Each of a robot's four limbs ends its linkage in a force sensor. One part must join the linkage's rods to that sensor, the same for arms and legs.

Datum: the centre of the sensor's face; the sensor lies toward +x.
- Sensor: 48 mm across, with a 20 mm pilot standing 1.5 mm proud and M3 threads at y = ±12, z = ±12.
- Two 8 mm carbon tubes come from -x, parallel to x, at y = 0, z = ±41. They are rigid with this part.
- Two more rods swing on a 4 mm pin along z at x = -14, y = -32. It runs in two flanged bearings (9 mm outside, 4 mm wide, 1 mm flange). The rods' bosses touch the bearings at z = ±6.5.
- Loads: 124 N along x, 10.6 N m about z, and about 160 N from the swinging rods.
- Eight a year.

Three connections in different planes have to stay true to each other, so the yoke is milled from one block of 7075-T6, in two clampings.

A 50 mm disc, 4 mm thick, covers the sensor's face, with a 20.1 mm bore to centre it and four screw holes. Two arms, 12 mm wide, sweep from the disc to the tubes, which lie outside the sensor's diameter. Each ends in a socket bored 8.1 mm and 18 mm deep for the bonded tube, with its mouth at x = -40.

The swinging rods pull on a lug at the disc's edge. It is 11 mm wide, which with the two 1 mm flanges fills the 13 mm between the rods' bosses. A rounded blend spreads its root into the disc. Its seat is 8.99 mm, a light press on the bearings, and is reamed right through so that both share one axis.

The model, in OpenSCAD:

```openscad
// Yoke. Joins the outer rods and carries the force sensor on x = 0; the lug takes the inner rods' pin.

$fn = 96;
eps = 0.01;

CLEAR_3 = 3.4;
LEAD_IN = 0.3;
SOCKET = 11;
SOCKET_BORE = 8.1;
SOCKET_FLOOR = 11;
SOCKET_END = 29;
BEARING_EYE = 16;
BEARING_D = 9;
GRIP = 0.01; // by which a bearing's one pressed ring is tight
BEARING_SEAT = BEARING_D - GRIP;
ROD_Z = 41;
YOKE_THICK = 4;
YOKE_D = 50;
YOKE_KNEE = 27;
YOKE_MOUTH = 40;
YOKE_SOCKET = 12;
LUG = [-14, -32];
LUG_BLEND = 6.5;
SENSOR_PILOT = 20;
SENSOR_TOP_HOLE = 12;

function polar(r, angle) = r * [cos(angle), sin(angle)];
function heading(v) = atan2(v.y, v.x);
function unit(v) = v / norm(v);
function flat(c) = [c.x, c.y];

function arc(c, r, start, turn) =
    let (n = max(1, ceil(abs(turn) / 360 * $fn)))
    [for (i = [0 : n]) c + polar(r, start + turn * i / n)];

function rounded(a, p, b, r) =
    let (
        u = unit(a - p),
        v = unit(b - p),
        half = acos(u * v) / 2,
        c = p + unit(u + v) * r / sin(half),
        start = p + u * r / tan(half)
    )
    arc(c, r, heading(start - c), sign(cross(v, u)) * (180 - 2 * half));

// A flat shape through corners [x, y, radius].
module outline(corners) {
    n = len(corners);
    polygon([
        for (k = [0 : n - 1])
            let (c = corners[k], a = corners[(k + n - 1) % n], b = corners[(k + 1) % n])
            each c[2] == 0 ? [flat(c)] : rounded(flat(a), flat(c), flat(b), c[2])
    ]);
}

function normal(a, b) =
    let (v = flat(b) - flat(a))
    heading(v) - acos((a[2] - b[2]) / norm(v));

// The flat shape that a belt takes round circles [x, y, radius], anticlockwise; a radius of 0 is a corner, a negative one a hollow.
module belt(circles) {
    n = len(circles);
    polygon([
        for (k = [0 : n - 1])
            let (
                c = circles[k],
                start = normal(circles[(k + n - 1) % n], c),
                end = normal(c, circles[(k + 1) % n]),
                turn = end - start - 360 * floor((end - start) / 360) - (c[2] < 0 ? 360 : 0)
            )
            each c[2] == 0 ? [flat(c)] : arc(flat(c), c[2], start, turn)
    ]);
}

// Corners on one side of the x axis, followed by their mirror images.
function both_sides(corners) = concat(
    corners,
    [for (i = [len(corners) - 1 : -1 : 0]) [corners[i].x, -corners[i].y, corners[i][2]]]
);

module countersink(d, mouth) {
    translate([0, 0, -eps])
        cylinder(h = (mouth - d) / 2 + 2 * eps, r1 = mouth / 2 + eps, r2 = d / 2 - eps);
}

// A fitting hole with a lead-in chamfer.
module bore(d, deep, through = false) {
    translate([0, 0, -eps])
        cylinder(h = deep + (through ? 2 : 1) * eps, d = d);
    countersink(d, d + 2 * LEAD_IN);
    if (through)
        translate([0, 0, deep])
            mirror([0, 0, 1])
                countersink(d, d + 2 * LEAD_IN);
}

half = YOKE_SOCKET / 2;
socket_foot = -YOKE_MOUTH + SOCKET_END - SOCKET_FLOOR + 2;
root = -16;
horn = [
    [0, YOKE_KNEE, 6],
    [socket_foot + 6, ROD_Z - 4.5, 4],
    [socket_foot + 3, ROD_Z + half, 3],
    [socket_foot, ROD_Z + half, 0],
    [socket_foot, ROD_Z - half, 0],
    [socket_foot + 3, ROD_Z - half, 4.5],
    [-YOKE_THICK, YOKE_KNEE - 2, 5]
];

module sockets() {
    for (side = [-1, 1])
        translate([-YOKE_MOUTH, 0, side * ROD_Z])
            rotate([0, 90, 0])
                children();
}

difference() {
    union() {
        rotate([0, -90, 0])
            cylinder(h = YOKE_THICK, d = YOKE_D);
        rotate([90, 0, 0])
            linear_extrude(YOKE_SOCKET, center = true)
                outline(both_sides(horn));
        linear_extrude(SOCKET, center = true)
            belt([
                [LUG.x, LUG.y, BEARING_EYE / 2],
                [-3, -1 - YOKE_D / 2, 3],
                [0, root, 0],
                [-YOKE_THICK, root, 0],
                [-YOKE_THICK - LUG_BLEND, root, -LUG_BLEND]
            ]);
        sockets()
            cylinder(h = socket_foot + YOKE_MOUTH + eps, d = YOKE_SOCKET);
    }

    sockets()
        bore(SOCKET_BORE, SOCKET_END - SOCKET_FLOOR);
    translate([LUG.x, LUG.y, -SOCKET / 2])
        bore(BEARING_SEAT, SOCKET, through = true);
    rotate([0, -90, 0])
        bore(SENSOR_PILOT + 0.1, YOKE_THICK + eps);
    for (y = [-1, 1], z = [-1, 1])
        translate([eps, y * SENSOR_TOP_HOLE, z * SENSOR_TOP_HOLE])
            rotate([0, -90, 0])
                cylinder(h = YOKE_THICK + 2 * eps, d = CLEAR_3);
}
```
